On the left of an indoor robot a rocker carries the drive wheel behind its pivot and a caster ahead of it. Datum: x outward from the robot's middle, y rearward from the drive axle, z above the floor.

- Pivot: y −56, z 126, in flanged bushes 10 × 12 with 1 mm flanges, between bracket faces at x 96.5 and 149.5. Swing −4.5 to +6 degrees.
- Axle block, 30 × 45, top at z 109, centre (123, 0): M4 screws from below at ±8, ±15.5; 4 mm dowels at (123, ±15.5).
- Caster block, top at z 109: M5 threads at x 117 and 132, y −157 and −175.
- Damper eye: y −56, z 174, on a screw whose shoulder ends at x 102, with an M8 end beyond.
- Ceiling at z 140 ahead of y −168.

The wheel pushes up with 200 N at x 185, the caster with 130 N at x 140. Wet floors. We build 2,000 robots a year, with one of these in each.

The wheel load acts 62 mm outside the arm's middle, so the arm must resist twist as well as bending. I bend a channel from 4 mm S235, 50 wide and 30 high, running 233 mm from end to end. The twist of 200 × 62 = 12.4 N m gives about 23 MPa in this open section.

Its web lies flat on both blocks, and at 4 mm it takes the M4 axle screws directly. The two legs hold the bushes 50 mm apart, with 1.5 mm to the bracket on each side for the 1 mm flanges. The inner leg rises to z 184 as a horn for the damper, so no bracket is added.

Over the caster the legs drop to z 127. At −4.5 degrees their tips rise to about 137 and stay under the ceiling.

Bush seats and dowel holes are reamed in one jig after bending; made in the flat blank, they would carry the bends' scatter. Zinc plating follows, with these holes masked.

The model, in build123d:

```python
"""Left swing arm. It is drawn with x outward, as in the brief, and then mirrored: the result lies at negative x."""

import math
from build123d import *

LOWER_Z = 84
UPPER_Z = 196
CASTER_X = 140
NOSE_Y = -180
CASTER_HOLES = 46
STEEL_T = 4  # the arm's sheet
PIVOT_Y = -56
PIVOT_Z = 126
BUSH_D = 12
ARM_X = (98, 148)
ARM_Z = 109
ARM_TOP = 139
ARM_TAIL = 50
NOSE_END, NOSE_TOP, NOSE_RAMP = -183, 127, (-135, -165)  # over the caster block the arm's legs are lower, and swing under the ceiling
SPACER_PITCH = (15, 18)  # of the four screws between the arm's legs; one shares the caster's inner rear hole
SPACER_HOLES = [(x - CASTER_HOLES / 2, CASTER_HOLES / 2 - y) for x in (0, SPACER_PITCH[0]) for y in (0, SPACER_PITCH[1])]
ARM_MID = sum(ARM_X) / 2
DOWEL_D = 4
DOWEL_TIGHT = DOWEL_D - 0.02
DAMPER_Z = 174
AXLE_BOLTS, AXLE_DOWELS = [(x, y) for x in (-8, 8) for y in (-15.5, 15.5)], [(0, y) for y in (-15.5, 15.5)]


def path(points, close=False):
    """Edges through points (x, y) or (x, y, radius of that corner)."""
    spots, count, edges, ends = [Vector(*p[:2]) for p in points], len(points), [], []
    for k, (spot, point) in enumerate(zip(spots, points)):
        if len(point) < 3:
            ends.append((spot, None, spot))
            continue
        back, on = (spots[k - 1] - spot).normalized(), (spots[(k + 1) % count] - spot).normalized()
        half = math.acos(back.dot(on)) / 2
        a, b = (spot + way * (point[2] / math.tan(half)) for way in (back, on))
        ends.append((a, Edge.make_three_point_arc(a, spot + (back + on).normalized() * (point[2] / math.sin(half) - point[2]), b), b))
    for k, (_, arc, end) in enumerate(ends):
        edges += [arc] if arc else []
        if (close or k < count - 1) and (ends[(k + 1) % count][0] - end).length > 1e-6:
            edges.append(Edge.make_line(end, ends[(k + 1) % count][0]))
    return Wire(edges)


def outline(points, grow=0):
    """The face inside a closed path, grown or shrunk all round."""
    wire = path(points, close=True)
    face = Face(wire.offset_2d(grow, Kind.INTERSECTION) if grow else wire)
    return face if face.normal_at().Z > 0 else -face


def level(z):
    return Plane.XY.offset(z)


def front(y):
    """The plane at depth y, drawn as (x, z); it faces forward."""
    return Plane.XZ.offset(-y)


def side(x):
    """The plane at x, drawn as (y, z); it faces right."""
    return Plane.YZ.offset(x)


def bore(plane, at, d, start, end):
    """A plain round from start to end along the plane's normal."""
    return plane * Pos(*at, min(start, end)) * Solid.make_cylinder(d / 2, abs(end - start))


def strip(plane, points, thickness, span, radius=None):
    """Bent sheet: its middle line runs through points on the plane, and it spans along the plane's normal."""
    spots, radius, sides = [Vector(*p) for p in points], radius or thickness, []
    ways = [(b - a).normalized() for a, b in zip(spots, spots[1:])]
    for hand in (1, -1):
        line = []
        for spot, a, b in zip(spots, ways[:1] + ways, ways + ways[-1:]):
            corner = spot + Vector(-a.Y - b.Y, a.X + b.X) * (hand * thickness / 2 / (1 + a.dot(b)))
            turn = a.cross(b).Z * hand
            line.append((corner.X, corner.Y) + (() if abs(turn) < 1e-6 else (radius + thickness * (turn < 0),)))
        sides += line[::hand]
    return Solid.extrude(plane.offset(span[0]) * outline(sides), plane.z_dir * (span[1] - span[0]))


def holes(plane, start, end, *sets):
    """Plain holes along the plane's normal; each set is a diameter and its spots."""
    return [bore(plane, at, d, start, end) for d, spots in sets for at in spots]


SPACER_BOLTS = [(CASTER_X + x, NOSE_Y + y) for x, y in SPACER_HOLES]


def channel(x, foot, inner_leg, outer_leg):
    """A U of 4 mm steel between two x, standing on its web, each leg cut to its own outline."""
    half, middle = STEEL_T / 2, sum(x) / 2
    with BuildPart() as part:
        add(strip(front(0), [(x[0] + half, UPPER_Z), (x[0] + half, foot + half), (x[1] - half, foot + half), (x[1] - half, UPPER_Z)], STEEL_T, (-200, 200)))
        add(extrude(side(middle) * outline(inner_leg), amount=-40, mode=Mode.PRIVATE) + extrude(side(middle) * outline(outer_leg), amount=40, mode=Mode.PRIVATE), mode=Mode.INTERSECT)
    return part.part


PIVOT = [(PIVOT_Y, PIVOT_Z)]


def make_right_swing_arm():
    """A channel from end to end: the axle block hangs under its tail and the caster block under its nose; the inner leg rises to the damper as a horn."""
    crest = DAMPER_Z + 10
    horn = [(PIVOT_Y + 28, ARM_TOP, 12), (PIVOT_Y + 8, crest, 9), (PIVOT_Y - 8, crest, 9), (PIVOT_Y - 28, ARM_TOP, 12)]
    tail = [(NOSE_END, LOWER_Z), (ARM_TAIL, LOWER_Z), (ARM_TAIL, ARM_TOP, 6)]
    nose = [(NOSE_RAMP[0], ARM_TOP, 20), (NOSE_RAMP[1], NOSE_TOP, 20), (NOSE_END, NOSE_TOP, 9)]
    with BuildPart() as arm:
        add(channel(ARM_X, ARM_Z, tail + horn + nose, tail + nose))
        add(holes(level(ARM_Z), -1, 5, (5.5, SPACER_BOLTS),
                  *((d, [(ARM_MID + x, y) for x, y in at]) for d, at in ((4, AXLE_BOLTS), (DOWEL_TIGHT, AXLE_DOWELS)))), mode=Mode.SUBTRACT)
        add(holes(side(ARM_MID), -30, 30, (BUSH_D, PIVOT), (8.2, [(PIVOT_Y, DAMPER_Z)])), mode=Mode.SUBTRACT)
    return arm.part


part = make_right_swing_arm()

with BuildPart() as other_hand:
    add(part)
    mirror(about=Plane.YZ, mode=Mode.REPLACE)

result = other_hand.part
```
